Under each arm of a toy quadcopter a light has to show from below. Please design the window that carries the lamp and spreads its light.

Take the seat inside the lower shell as z = 0. The opening through it is a slot with round ends, 11.2 x 5.0 mm at its outer end and slightly wider inside. The shell's outer skin lies about 3 mm below the seat. Two fingers of the upper shell come down to z = 1 mm, 5.5 mm either side of the middle, and nothing else holds the piece. The lamp is a 3 mm LED with a 3.8 mm collar, pointing down; its dome reaches 4.15 mm below the collar. It is glued in before the shells close.

There is no load beyond handling and the odd scrape on landing. Four per craft, 400,000 a year.

Light has to get out and the lamp has to stay put, so this is a clear polystyrene cup, injection moulded.

The body is 11 x 4.8 mm at its foot, 0.1 mm clear of the opening all round, and reaches 5 mm down, up to about 2 mm proud of the skin, so it also shows from the side. The lower edge is rounded at 1.2 mm against scrapes.

A 1 mm flange, 13 x 6.8 mm, rests on the seat. Its thickness brings its top to where the two fingers press, so the shells trap the lens without glue or screws.

A 3.1 mm hole in the middle takes the LED until its collar rests on the flange. The hole goes 4.1 mm below the seat, and the dome stops 3.15 mm below it. Pockets on both sides of the hole leave mostly 0.8 to 1 mm of wall, so that no large lump sinks and clouds the view.

The hole and the pocket faces next to it are 5.1 mm deep. Without draft the polystyrene would grip the cores there and come off scratched or cracked; it needs about 0.5° a side. They have 0.7°, like the cup's other walls, opening upward: the hole grows from 3.1 mm at its floor to 3.22 mm at the top, and the web around it narrows from 4.92 to 4.8 mm, which still leaves 0.79 mm between hole and pocket.

The part in CadQuery (millimetres):

```python
"""Lens. A clear cup with a flange, z = 0 on its seat; the lamp is glued into its middle."""

import math
import cadquery as cq

RIB = 0.9
DRAFT_ANGLE = 0.7
DRAFT = math.tan(math.radians(DRAFT_ANGLE))
LENS_L = 11
LENS_W = 4.8
LENS_SEAT = -5
LENS_FOOT = -10
LENS_FLANGE = 1


def boss(d, tip, root):
    """A drafted boss or cored hole, d across at its tip."""
    grow = 2 * DRAFT * abs(root - tip)
    return cq.Workplane("XY", origin=(0, 0, root)).circle((d + grow) / 2).extrude(tip - root, taper=DRAFT_ANGLE)


def rib(length, width, tip, root):
    """A drafted rib or block, length by width at its tip."""
    grow = 2 * DRAFT * abs(root - tip)
    return (
        cq.Workplane("XY", origin=(0, 0, root))
        .rect(length + grow, width + grow)
        .extrude(tip - root, taper=DRAFT_ANGLE)
    )


def oval(length, width, tip, root):
    """A drafted oval along x."""
    grow = 2 * DRAFT * abs(root - tip)
    return (
        cq.Workplane("XY", origin=(0, 0, root))
        .slot2D(length + grow, width + grow)
        .extrude(tip - root, taper=DRAFT_ANGLE)
    )


foot = LENS_FOOT - LENS_SEAT
room = (
    oval(LENS_L - 2 * RIB, LENS_W - 2 * RIB - 0.2, foot + RIB, LENS_FLANGE)
    .cut(rib(3 + 2 * RIB, 6, LENS_FLANGE, foot))  # the web round the LED narrows upward, to let go of the cores
    .union(boss(3.1, foot + RIB, LENS_FLANGE))  # seat of a 3 mm LED
)
flange = cq.Workplane("XY").slot2D(LENS_L + 2, LENS_W + 2).extrude(LENS_FLANGE)
lens = (
    oval(LENS_L, LENS_W, foot, 0)
    .faces("<Z").edges().fillet(1.2)
    .union(flange)
    .cut(room)
)

result = lens
```
